The pump of a drilling rig draws its oil through a strainer that is screwed up into the tank's floor from below. Please design the port for it. The floor is mild steel sheet, 3 mm thick, far too thin for a thread.

The strainer has an M80 × 2 thread, 18 long under its shoulder. Between the shoulder and the port goes a bonded seal, 80.7 inside, 94 outside and 3 thick, which needs a flat, clean face. Strainer, valve and hose hang on the port and shake with the engine. The port is always under oil: a leak drains the tank, and it can't be reached with a welder once the tank is full. The outside of the tank is painted. 20 a year, one to a tank.

The port is a thick ring welded through the floor, turned from hollow bar so that little is cut to waste. S235 matches the sheet and welds tight.

The M80 × 2 thread runs right through. With the 3 mm seal in place, 15 of the strainer's 18 mm enters, or 7.5 turns. A length of 20 takes that with room to spare, so the shoulder always closes on the seal before the thread runs out.

The outside is 110, which makes the face 15 wide. The seal covers it out to 94 and leaves 8 of margin before the edge. The same thick wall keeps the thread round while the ring is welded into thin sheet. The sealing face is kept free of paint, since a flake under the seal would leak. Edges are chamfered by 0.5, at the thread to start the strainer and outside for handling.

The part in FreeCAD (millimetres):

```python
"""Suction boss."""

import FreeCAD as App
import Part
from FreeCAD import Vector

TANK_BOSS_L = 20
SUCTION_BOSS = 110
SUCTION_PORT = (80, 2)

outer = SUCTION_BOSS
inner = SUCTION_PORT[0]
length = TANK_BOSS_L
edge = 0.5

# The half section of the turned piece, with its corners chamfered
points = [
    Vector(inner / 2 + edge, 0, 0),
    Vector(outer / 2 - edge, 0, 0),
    Vector(outer / 2, 0, edge),
    Vector(outer / 2, 0, length - edge),
    Vector(outer / 2 - edge, 0, length),
    Vector(inner / 2 + edge, 0, length),
    Vector(inner / 2, 0, length - edge),
    Vector(inner / 2, 0, edge),
]
half_section = Part.Face(Part.makePolygon(points + points[:1]))

result = half_section.revolve(Vector(0, 0, 0), Vector(0, 0, 1), 360)
Part.show(result)
```
